In our metal printer a blade spreads powder in layers of 0.03 mm. It is guided on one side only, so an arm must reach from the carriage across the bed. That arm is your part; we need 60 a year.

Measure from the carriage's face, from the bed's surface, and back from the blade holder's rear face.
- Carriage: two M5 x 20 screws, 6.5 mm of their length inside the carriage, 8 mm back, 55 and 67 mm up.
- Blade holder: spans 82 to 226 mm out. M5 screws at 109 and 199 mm, 61 mm up. Two levelling screws press down at 92 and 216 mm, from a lip whose underside is 75 mm up.
- Passing room: a gas nozzle reaches 45 mm up, and the rail cover starts at 77 mm.

Holder and blade weigh about 0.5 kg. If the blade catches at its far end, the drive can push with 105 N. Metal dust is everywhere.

Stiffness matters more than strength when layers are 0.03 mm thick. Between nozzle and rail cover there are 32 mm of height. The beam takes 24 mm of them, and keeps 4 mm clear above and below.

It is a plain bar of 6061, 16 mm deep and 226 mm long, so it ends flush with the holder. The holder's 5 N, centred 154 mm out, bend it by 5 x 154³ / (3 x 69,000 x 18,432) = 0.005 mm. This sag is constant, and levelling removes it.

A caught blade bends it sideways with 105 x 226 = 23.7 N m. At the root that is 23,700 / (24 x 16² / 6) = 23 MPa.

All four long sides are milled square, because the holder bears on the front and its levelling screws on the top. Two M5 threads enter the end 16 mm deep, for screws that reach 13.5 mm. Two more go through from the front.

The part in OpenSCAD (millimetres):

```openscad
// Recoater beam, in the machine's coordinates, with the carriage parked.
// The carriage's face is x = 342, and out from it is -x. The bed's surface is z = 545.
// The blade holder's rear face is y = 387.5, and back from it is +y.

$fn = 96;
eps = 0.01;

function span(size, middle = 0) = [middle - size / 2, middle + size / 2];
function grown(ends, by) = [ends[0] - by, ends[1] + by];
function mid(ends) = (ends[0] + ends[1]) / 2;
function length_of(ends) = ends[1] - ends[0];

AXIS_X = 188;
ROOM_X = [71, 370];
RAIL_HEIGHT = 16;
PARK_Y = 380;
CARRIAGE_X = [ROOM_X[1] - RAIL_HEIGHT - 12, ROOM_X[1] - RAIL_HEIGHT];
BLADE_X = span(144, AXIS_X);
BLADE_Y = span(3, PARK_Y - 4);
HOLDER_Y = [BLADE_Y[1], BLADE_Y[1] + 10];
BEAM_Z = [594, 618];
BEAM_Y = [HOLDER_Y[1], HOLDER_Y[1] + 16];

// M5 cap screws
BOLT_D = 5;
BOLT_PITCH = 0.8;
BOLT_LENGTH = 20;
BEAM_GRIP = 6.5;

// A box between three pairs of levels.
module block(x, y, z) {
    translate([x[0], y[0], z[0]])
        cube([length_of(x), length_of(y), length_of(z)]);
}

// A tapped hole going up from the origin, open at the bottom.
module tapped(d, depth) {
    translate([0, 0, -eps])
        cylinder(d = d, h = depth + eps);
}

difference() {
    block([BLADE_X[0], CARRIAGE_X[0]], BEAM_Y, BEAM_Z);

    // The beam's end holes, three pitches deeper than the screws reach.
    for (z = grown(BEAM_Z, -6))
        translate([CARRIAGE_X[0], mid(BEAM_Y), z])
            rotate([0, -90, 0])
                tapped(BOLT_D, ceil(BOLT_LENGTH - BEAM_GRIP + 3 * BOLT_PITCH));

    // The holder's holes, through the beam.
    for (x = span(90, AXIS_X))
        translate([x, BEAM_Y[0], mid(BEAM_Z)])
            rotate([-90, 0, 0])
                tapped(BOLT_D, length_of(BEAM_Y) + eps);
}
```
